A drawer runs on two ball slides. The outer slide is fixed first, and this part carries the inner one. It must follow its slide by 3 mm either way across the drawer, then be locked from above.

Datum: y from the drawer's middle, x from the slide's rear end, z from the slide's centre line. The slide is 700 long and 43 high. Its back is at y 142, with M6 threads at x 225, 340 and 650. Two supports, 75 mm wide along x, have flat tops at z 39 from y 155 to 187. Their M6 threads are at y 172, x 19, 51, 549 and 581. A cover's rim, at y 152 to 154, comes down to z 44. With the drawer out and full, this side carries 255 N, and the front support takes about 520 N. One per cell, 30 a year.

The slide needs an upright face and the supports a level one, so the part is an angle. One bend in 5 mm S235 gives both. The 5 mm fill the height between the supports and the cover, which then stands on the flange.

The web covers the slide's back from its lower edge upward and has three 6.6 mm holes. The flange reaches to y 187 and has four slots, 7 wide and 13 long across the drawer. They give the ±3 mm. The bend's inside radius ends at y 152, so the angle can move 3 mm toward the supports before the bend touches them.

The slide's middle hangs 24 mm inside the support's edge. Over the support's 75 mm width, 520 N bend the flange to 520 x 24 / (75 x 5² / 6) = 40 MPa. The rail is 710 long, 5 mm beyond the slide at each end, and powder-coated.

CAD program (OpenSCAD, mm):

```openscad
// Near inner rail. Here the slide's rear end lies at x 720, and its centre line at z 962.

$fn = 96;

CLEAR_6 = 6.6;  // ISO 273 medium
STRAP_BOLTS_X = [-16, 16];
INNER_STRAPS_X = [755, 1285];
STORE_HALF = 120;
SLIDE_T = 22;
SLIDE_H = 43;
SLIDE_Z = 962;
SLIDE_BOLTS_X = [945, 1060, 1370];
SLIDE_RAIL_X = [715, 1425];
SLIDE_RAIL_Z = SLIDE_Z - SLIDE_H / 2;
RAIL_IN = STORE_HALF + SLIDE_T;
COVER_TOP = 1062;
COVER_RIM = 56;
INNER_RAIL_T = 5;
INNER_RAIL_TOP = COVER_TOP - COVER_RIM;
SIDE_PLAY = 3;
INNER_OUT = RAIL_IN + 2 * INNER_RAIL_T + SIDE_PLAY;
CAP_W = 32;
CAP_BOLT_Y = 17;
eps = 0.01;

function arc(centre, r, from, to, steps = 24) =
    [for (i = [0:steps])
        let (a = from + (to - from) * i / steps)
        centre + r * [cos(a), sin(a)]];

// The section of the bent sheet, drawn in (y, z); its inside bend radius equals its thickness.
module folded() {
    t = INNER_RAIL_T;
    bend = [RAIL_IN + 2 * t, INNER_RAIL_TOP - 2 * t];
    polygon(concat(
        [[RAIL_IN, SLIDE_RAIL_Z]],
        arc(bend, 2 * t, 180, 90),
        [[INNER_OUT + CAP_W, INNER_RAIL_TOP], [INNER_OUT + CAP_W, INNER_RAIL_TOP - t]],
        arc(bend, t, 90, 180),
        [[RAIL_IN + t, SLIDE_RAIL_Z]]
    ));
}

// A slot along y, centred on the origin.
module slot(length, width) {
    hull()
        for (side = [-1, 1])
            translate([0, side * (length - width) / 2])
                circle(d = width);
}

difference() {
    translate([SLIDE_RAIL_X[0], 0, 0])
        rotate([90, 0, 90])
            linear_extrude(SLIDE_RAIL_X[1] - SLIDE_RAIL_X[0])
                folded();

    for (x = SLIDE_BOLTS_X)
        translate([x, RAIL_IN - eps, SLIDE_Z])
            rotate([-90, 0, 0])
                cylinder(d = CLEAR_6, h = INNER_RAIL_T + 2 * eps);

    for (x = INNER_STRAPS_X, u = STRAP_BOLTS_X)
        translate([x + u, INNER_OUT + CAP_BOLT_Y, INNER_RAIL_TOP - INNER_RAIL_T - eps])
            linear_extrude(INNER_RAIL_T + 2 * eps)
                slot(7 + 2 * SIDE_PLAY, 7);
}
```
